This is the lower half of a pocket toy drone that folds into an egg. Axis z, table z = 0, face towards −y; mm.

- Outside: ellipsoid, radius 26.5, half length 31.5, centred at z = 33, where the skin ends.
- Four arms, 9 wide, at 45° to x: tips at radius 13.6, z = 6.5; hooks reach in to 9.55.
- Upper half: barbs at x = ±10.4, front and rear, catch at z = 29. Screws, 1.4, from below at x = ±24.
- Foot: four posts on x and y, 2.6 wide, radius 11.35 to 12.55, up to z = 7.5.
- Button: radius 9.3, keys to 9.9 on y, lugs resting at z = 5.9.
- Bridge: 1.4 screws at x = ±14.8, seat z = 13, pulled up with 50 N together.
- On 1 mm tape: cell 15 × 7.5 × 25.5 from y = 15, z = 21.5; board 16 wide, back at y = −15.25, from z = 19.5.
- Nose mark, 6 across, centred on the seam and all on this half; the upper half has a notch round it, with a gap of 0.08.
- 50,000 a year.

The arms cut this half into four petals, so the main task is to tie them together again. A ring under the button's lugs, up to z = 5.9, joins them at the bottom, and 0.9 mm walls stiffen both sides of each slot.

It is moulded in ABS along z. The skin is 0.9 mm, and walls and ribs have 0.6° of draft. Only the four snap windows, 4 × 1.4 mm, and the lower half of the nose mark need slides.

The 3 mm screw wells stop 1.6 mm below the seam, which leaves a land for the screw heads. The bridge's bosses have 1.1 mm pilots, 4.2 mm deep, for thread-forming screws.

Ribs seat the cell and the board, and walls in front of each take the tape. Four more ribs rise 2 mm past the seam behind the upper half's front and rear petals. A grip there cannot push the petals inward and unhook their barbs. The nose disc lies 0.2 mm below the surface.

CAD program (build123d, mm):

```python
"""Lower shell."""

import functools
import math
from build123d import *

EGG_R, EGG_HALF = 26.5, 31.5  # radius and half length
SEAM_Z = 33  # widest line, where the shells meet
SKIN, WALL, RIB = 0.9, 1.0, 0.9  # of the shell, round the screw wells, and of ribs
DRAFT = 0.6  # degrees
LEAN = math.tan(math.radians(DRAFT))
ARM_ANGLES = (45, 135, 225, 315)
LENS_D = 6
LENS_DEPTH = 0.2
SLOT_W = 9.4  # at the seam; the draft widens it towards both ends
SLOT_END, SLOT_CORNER = 13.35, 1.75
SLOT_REACH = 28  # from the seam to either end
SILL_Z, SILL_W = 6.1, 6  # the hook passes over this
CHEEK_X = 18.4  # inner edge of the slot's side walls
TAB_X, TAB_W = 10.4, 4  # snap windows, front and rear
TAB_Z0, TAB_Z1 = 27.6, 29
TAB_MARK = 0.08  # sunk field between each window and the seam
STAY_H, STAY_Y, STAY_PLAY, STAY_LEAD = 2, 23.4, 0.1, 0.6  # ribs that stand up behind the upper shell's front and rear petals
WELL_X, WELL_D, WELL_TOP = 24, 3, 31.4  # screw wells
WELL_MOUTH = 26.2  # the pointed end of a well's mouth has a land instead of a knife edge
PILOT_D = 1.1
CLEAR_D = 1.7
BOSS_D = 3.2
LONG_SCREW = 6
TIP_ROOM = 0.7
FOOT_R0 = 11.35
FOOT_R1 = 12.6
POST_W, POST_T, POST_BEAD = 2.6, 0.9, 0.55
POST_TOP = 7.5
POST_PLAY = 0.15
BUTTON_R, BUTTON_GAP = 9.3, 0.2
KEY_W, KEY_R = 2.6, 9.9
SEAT_Z = 5.9
BRIDGE_X = 14.8
BRIDGE_Z = 13
BRIDGE_PAD = 2.5
HOOK_END = 9.55
BOARD_T = 0.8
CONTROL_Y = -15.25
CONTROL_Z0 = 19.5
CONTROL_RIB_X = 4.5
CONTROL_BRACE = 27
HOLDER_TOP = 32
CELL_T = 7.5
CELL_Y, CELL_Z, CELL_SWELL, CELL_RIB_X = 15, 21.5, 0.7, 3.5  # the cell's corners stand 0.4 inside the bay's walls
TAPE_T = 1
BAY_Y = CELL_Y - TAPE_T  # inner face of the bay's front wall
UP = (Align.CENTER, Align.CENTER, Align.MIN)
DOWN = (Align.CENTER, Align.CENTER, Align.MAX)
OUTWARD = (Align.MIN, Align.CENTER)
FAR = 40  # beyond the egg


@functools.cache
def egg(inset=0.0):
    with BuildPart() as body:
        with BuildSketch(Plane.XZ.rotated((0, 0, ARM_ANGLES[0]))):
            with BuildLine():  # half an ellipse
                reach, low, high = 2 * (EGG_R - inset), SEAM_Z - EGG_HALF + inset, SEAM_Z + EGG_HALF - inset
                Bezier((0, low), (reach, low), (reach, high), (0, high), weights=(3, 1, 1, 3))
                Line((0, low), (0, high))
            make_face()
        revolve(axis=Axis.Z)
    return body.part


def slab(z0, z1):
    return Solid.make_box(2 * FAR, 2 * FAR, z1 - z0, Plane((-FAR, -FAR, z0)))


def block(x0, x1, y0, y1, z0, z1):
    return Solid.make_box(x1 - x0, y1 - y0, z1 - z0, Plane((x0, y0, z0)))


def drafted(outline, top, foot):
    """A wall or plug that has this outline at the height top and widens by the draft towards the height foot."""
    with BuildPart() as body:
        with BuildSketch(Plane.XY.offset(foot)) as root:
            Polygon(*outline, align=None)
            offset(amount=abs(top - foot) * LEAN, kind=Kind.INTERSECTION)
        extrude(root.sketch, amount=abs(top - foot), dir=(0, 0, 1 if top > foot else -1), taper=DRAFT)
    return body.part


def box_outline(x0, x1, y0, y1):
    return [(x0, y0), (x1, y0), (x1, y1), (x0, y1)]


def at_arms(shape):
    return [shape.rotate(Axis.Z, angle) for angle in ARM_ANGLES]


def pin(d, x, top, foot):
    """A round boss or core pin at x that is d across at the height top and widens by the draft towards foot."""
    way = (0, 0, 1 if top > foot else -1)
    return Solid.make_cone(d / 2 + abs(top - foot) * LEAN, d / 2, abs(top - foot), Plane((x, 0, foot), z_dir=way))


def lens_disc(grow=0.0):
    """A round plug through the face at the seam."""
    return Solid.make_cylinder(LENS_D / 2 + grow, 3, Plane((0, 2 - EGG_R, SEAM_Z), z_dir=(0, -1, 0)))


def bay_outline(front, side):
    """The room behind y = front that keeps the distance side from the middle planes of both rear arms."""
    slant = side * math.sqrt(2)
    return [(slant - front, front), (front - slant, front), (FAR - slant, FAR), (slant - FAR, FAR)]


def cell_bay(end, side):
    """Front and side walls of the cell's bay, from the seam to the height end. They continue the cheeks of the rear slots."""
    lean = abs(end - SEAM_Z) * LEAN
    return drafted(bay_outline(BAY_Y - RIB, side), SEAM_Z, end) - drafted(bay_outline(BAY_Y + lean, SLOT_W / 2 + RIB + lean), end, SEAM_Z)


def lower_slot():
    with BuildPart() as slot:
        with BuildSketch(Plane.XY.offset(SEAM_Z - SLOT_REACH)):
            with Locations((SLOT_END, 0)):
                RectangleRounded(FAR - SLOT_END, SLOT_W + 2 * SLOT_REACH * LEAN, SLOT_CORNER, align=OUTWARD)
        extrude(amount=SLOT_REACH + 1, taper=DRAFT)
    return slot.part


def cheek_block(x, way):
    """Both side walls of a slot and the slot between them, from the seam upward (1) or downward (-1)."""
    return drafted(box_outline(x, FAR, -SLOT_W / 2 - RIB, SLOT_W / 2 + RIB), SEAM_Z, SEAM_Z + way * SLOT_REACH)


def post_section(grow=0.0):
    with BuildSketch() as section:
        with PolarLocations(FOOT_R0 + POST_T / 2, 4):
            Rectangle(POST_T + grow, POST_W + grow)
        with PolarLocations(FOOT_R1 - POST_BEAD - 0.05, 4):
            Circle(POST_BEAD + grow / 2)
    return section.sketch


def button_outline(grow=0.0):
    with BuildSketch() as outline:
        Circle(BUTTON_R + grow)
        RectangleRounded(KEY_W + 2 * grow, 2 * (KEY_R + grow), 0.3 + grow)
    return outline.sketch


def seam_stays(x):
    """Two ribs at the rear that rise past the seam. They back the upper petal against a grip, and so keep its tabs hooked."""
    face = EGG_R - SKIN - STAY_PLAY
    with BuildPart() as stays:
        with BuildSketch(Plane.XZ):
            Polygon((0, SEAM_Z), (face, SEAM_Z), (face - 0.05, SEAM_Z + STAY_H / 3), (face - STAY_LEAD, SEAM_Z + STAY_H), (0, SEAM_Z + STAY_H), align=None)
        revolve(axis=Axis.Z)
        add(egg(WALL / 2) & slab(0, SEAM_Z))
        add(Compound([drafted(box_outline(side * x - RIB / 2, side * x + RIB / 2, STAY_Y, FAR), SEAM_Z + STAY_H, CELL_Z - 1) for side in (1, -1)]), mode=Mode.INTERSECT)
    return stays.part


floor = SEAM_Z - EGG_HALF
board_wall = CONTROL_Y - TAPE_T
with BuildPart() as shell:
    add(at_arms(cheek_block(CHEEK_X, -1)))
    add(cell_bay(SEAM_Z - SLOT_REACH, SLOT_W / 2 - 0.7))
    for side in (1, -1):
        add(pin(WELL_D + 2 * WALL, side * WELL_X, SEAM_Z, floor + 10))
        add(pin(BOSS_D, side * BRIDGE_X, BRIDGE_Z, floor))
        # seat and back stop of the cell
        rib = (side * CELL_RIB_X - RIB / 2, side * CELL_RIB_X + RIB / 2)
        add(drafted(box_outline(*rib, BAY_Y - RIB / 2, FAR), CELL_Z, floor))
        add(drafted(box_outline(*rib, CELL_Y + CELL_T + CELL_SWELL, FAR), CELL_Z + CELL_T, CELL_Z - 1))
        # seat of the control board, and brace of its wall
        rib = (side * CONTROL_RIB_X - RIB / 2, side * CONTROL_RIB_X + RIB / 2)
        add(drafted(box_outline(*rib, -FAR, CONTROL_Y + BOARD_T + 0.5), CONTROL_Z0, floor))
        add(drafted(box_outline(*rib, -FAR, board_wall - RIB / 2), CONTROL_BRACE, floor))
    # wall that the control board is taped to
    add(drafted(box_outline(-CONTROL_RIB_X - RIB, CONTROL_RIB_X + RIB, board_wall - RIB, board_wall), HOLDER_TOP, floor))
    with BuildSketch(Plane.XY.offset(floor)):  # sockets of the foot
        with PolarLocations((FOOT_R0 + FOOT_R1) / 2, 4):
            Rectangle(FOOT_R1 - FOOT_R0 + 2 * RIB, POST_W + 2 * RIB)
    extrude(amount=POST_TOP + RIB - floor, taper=DRAFT)
    with Locations((0, 0, SEAT_Z)):  # seat of the button's lugs, a ring that ties the four petals together
        Cylinder(FOOT_R1, SEAT_Z, align=DOWN)
    add(egg(WALL / 2), mode=Mode.INTERSECT)
    add(egg() - egg(SKIN))
    add(slab(0, SEAM_Z), mode=Mode.INTERSECT)
    add([seam_stays(CELL_RIB_X), seam_stays(CONTROL_RIB_X).rotate(Axis.Z, 180)])
    # blank on the face, backed by a flat
    backing = drafted(box_outline(-LENS_D / 2 - 0.5, LENS_D / 2 + 0.5, -FAR, LENS_DEPTH + SKIN + 0.2 - EGG_R), SEAM_Z + LENS_D, TAB_Z0 - 2)
    add(backing & slab(0, SEAM_Z) & egg(WALL / 2))
    add(lens_disc(), mode=Mode.SUBTRACT)
    add(lens_disc() & backing & egg(LENS_DEPTH))
    add(at_arms(lower_slot()), mode=Mode.SUBTRACT)
    add(at_arms(block(HOOK_END, SLOT_END + 1, -SILL_W / 2, SILL_W / 2, SILL_Z, SILL_Z + 2)), mode=Mode.SUBTRACT)
    extrude(button_outline(BUTTON_GAP), amount=SEAT_Z + 1, mode=Mode.SUBTRACT)
    extrude(post_section(POST_PLAY), amount=POST_TOP, mode=Mode.SUBTRACT)
    for side in (1, -1):
        add(pin(WELL_D, side * WELL_X, WELL_TOP, floor + 10), mode=Mode.SUBTRACT)
        with Locations((side * (WELL_X + WELL_D / 2), 0, WELL_MOUTH)):
            Cone(1.25, 0.55, 3.5, align=DOWN, mode=Mode.SUBTRACT)
        add(pin(PILOT_D, side * BRIDGE_X, BRIDGE_Z + BRIDGE_PAD - LONG_SCREW - TIP_ROOM, BRIDGE_Z), mode=Mode.SUBTRACT)
    with Locations((WELL_X, 0, SEAM_Z), (-WELL_X, 0, SEAM_Z)):
        Hole(CLEAR_D / 2, SEAM_Z - WELL_TOP)
    with Locations((0, 0, TAB_Z0)):
        with GridLocations(2 * TAB_X, 2 * (EGG_R - 2), 2, 2):
            Box(TAB_W, 6, TAB_Z1 - TAB_Z0, align=UP, mode=Mode.SUBTRACT)
    add([block(x - TAB_W / 2, x + TAB_W / 2, -FAR, FAR, TAB_Z0 + 0.5, SEAM_Z + 1) - egg(TAB_MARK) for x in (TAB_X, -TAB_X)], mode=Mode.SUBTRACT)

result = shell.part
```
